- 3,000 a year, for a see-through drying cabinet on a laboratory bench.
- It is the cabinet's ceiling. Light should come in through it, and the seams must keep vapour out.
- People put up to 4 kg on it.
- Datum: the cabinet's centreline, and the underside of the frames' top skirts.
- Side walls: clear PC, 3 mm thick and 318 mm long, outer faces 293 mm apart, upper edges 3.5 mm below the skirts, rear edges against the rear frame's inner face. They hang from this piece until the rest is assembled, so it must also place them.
- Front and rear frames: inner faces 338 mm apart, skirts 294 mm wide inside. A locating rib on the rear frame lies 5.8 mm below the skirt.
- The joint to the frames needs 0.5 mm for flexible sealant.
- 5 to 40 °C; wiped with water and mild detergent.

Clear PC suits the light, the load and the side walls, since PC can be solvent-welded to PC. The piece is flat, so it is routed from masked sheet with no tool to pay for.

- It measures 293 x 338 mm, flush with the side walls' outer faces and as long as the space between the frames.
- Thickness is set by what stands on it. At 5 mm, a strip 287 mm long and 338 wide, evenly loaded, sags 5 x 40 x 287³ / (384 x 2300 x 3520) = 1.5 mm; at 3 mm it would be 7 mm. With 0.5 mm of sealant above it, 5 mm also clears the rear frame's rib by 0.3 mm.
- A rebate 3 mm wide and 2 mm deep runs along each side. The wall's edge sits in it, which sets the wall's place sideways and in height and gives the weld two faces. 3 mm of thickness remains there. The rebate is open at both ends, so it doesn't place the wall lengthwise: for welding, the wall's rear edge and this piece's rear end are pushed against one flat stop, which leaves 20 mm of the rebate empty at the front.

The model, in FreeCAD:

```python
"""Top. Lies on its outer face."""

import FreeCAD as App
import Part
from FreeCAD import Vector

WIDTH = 300
DEPTH = 380
WALL = 3
PANE = 3
BOND = 0.5
INSIDE_X = WIDTH / 2 - WALL  # of the frames' skirts
BOX_W = 2 * (INSIDE_X - BOND)  # over the side walls
DOOR_T = 30
DOOR_GAP = 2
FRONT_Y = DOOR_T + DOOR_GAP
BACK_SINK = 4
BOX_Y0, BOX_Y1 = FRONT_Y + WALL, DEPTH - BACK_SINK - WALL  # between the frames' faces
BOX_D = BOX_Y1 - BOX_Y0
TOP_T, REBATE = 5, 2  # the side walls are solvent-welded into rebates in the top

top = Part.makeBox(BOX_W, BOX_D, TOP_T, Vector(-BOX_W / 2, -BOX_D / 2, 0))
for x in (-BOX_W / 2, BOX_W / 2 - PANE):
    top = top.cut(Part.makeBox(PANE, BOX_D, REBATE, Vector(x, -BOX_D / 2, TOP_T - REBATE)))

result = top.removeSplitter()
Part.show(result)
```
